Operators in gloves pull and swing a valve handle by this grip, on lines as hot as 93 °C. It should stay comfortable to hold and must not come loose.

It sits on a brass core, with the grip's centre as datum. The core is 12 mm in diameter and runs from 12.5 mm on the rod's side to 7.5 mm on the far side. It has a groove, 10.5 mm in diameter, from 0 to 3 mm on the rod's side. A 9.9 mm steel rod meets the core's face at 12.5.

Expect 40 N of pull and 112 N sideways. The centre is 116 mm from the stem, moves out another 3.5 mm when pulled, and nothing may pass 150 mm. Plan for 3,000 a year.

A ball suits both a pull and a swing, from any side. At 31 mm it fills a gloved hand and ends 135 mm from the stem when pulled, inside the 150 allowed.

I use bakelite, compression moulded round the brass core. It conducts heat poorly and keeps its shape at 93 °C. The resin fills the core's groove, which takes the pull, and it covers the edge of the core's face all round, by 0.8 mm at the crests of the core's knurl and 0.3 mm at the roots.

A knurl keys the knob against turning. On a plain round core and groove only the resin's shrinkage grips, and the ball may spin on the core when it is screwed on or twisted. I therefore ask the core's designer for a straight knurl on both sides of the groove, with 38 teeth about 1 mm in pitch, 0.5 mm deep and 12 mm over the crests. The knob is drawn to suit, with the resin moulded into the knurl.

A band 3 mm wide and 32.5 in diameter runs round the middle, with 64 ribs 0.6 mm deep along the rod's direction. The mould parts in this band, so the flash lies among the ribs and not on the smooth ball. The ribs also give grip for screwing the knob on.

The ball is cut flat at 14.4 mm, with a 10.4 mm mouth that clears the rod. Only about 0.5 mm of resin is left round that mouth, so it may chip if struck.

The part in CadQuery (millimetres):

```python
"""Knob."""

import math

import cadquery as cq

KNOB_D = 31
BAND_D, BAND_W, RIBS, RIB_DEPTH = 32.5, 3, 64, 0.6
MOUTH_D, MOUTH_Z = 10.4, 14.4
INSERT_D, INSERT_L, INSERT_TOP = 12, 20, 12.5
KNURLS, KNURL_DEPTH = 38, 0.5  # straight, about 1 mm in pitch; keys the resin
WAIST_D, WAIST_W, WAIST_Z = 10.5, 3, 0


def ribbed(d, ribs, depth):
    """Outline with pointed ribs, d over their crests."""
    points = []
    for i in range(2 * ribs):
        r = d / 2 - i % 2 * depth
        a = math.radians(i * 180 / ribs)
        points.append((r * math.cos(a), r * math.sin(a)))
    return points


def insert_outside():
    waist = (
        cq.Workplane("XY", origin=(0, 0, WAIST_Z))
        .circle(INSERT_D)
        .circle(WAIST_D / 2)
        .extrude(WAIST_W)
    )
    return (
        cq.Workplane("XY", origin=(0, 0, INSERT_TOP))
        .polyline(ribbed(INSERT_D, KNURLS, KNURL_DEPTH))
        .close()
        .extrude(-INSERT_L)
        .cut(waist)
    )


band = (
    cq.Workplane("XY")
    .polyline(ribbed(BAND_D, RIBS, RIB_DEPTH))
    .close()
    .extrude(BAND_W / 2, both=True)
)
above_mouth = (
    cq.Workplane("XY", origin=(0, 0, MOUTH_Z)).rect(KNOB_D, KNOB_D).extrude(KNOB_D)
)

knob = (
    cq.Workplane("XY")
    .sphere(KNOB_D / 2)
    .union(band)
    .cut(above_mouth)
    .faces(">Z")
    .workplane(origin=(0, 0, MOUTH_Z))
    .hole(MOUTH_D, MOUTH_Z - INSERT_TOP)
    .cut(insert_outside())
)

result = knob
```
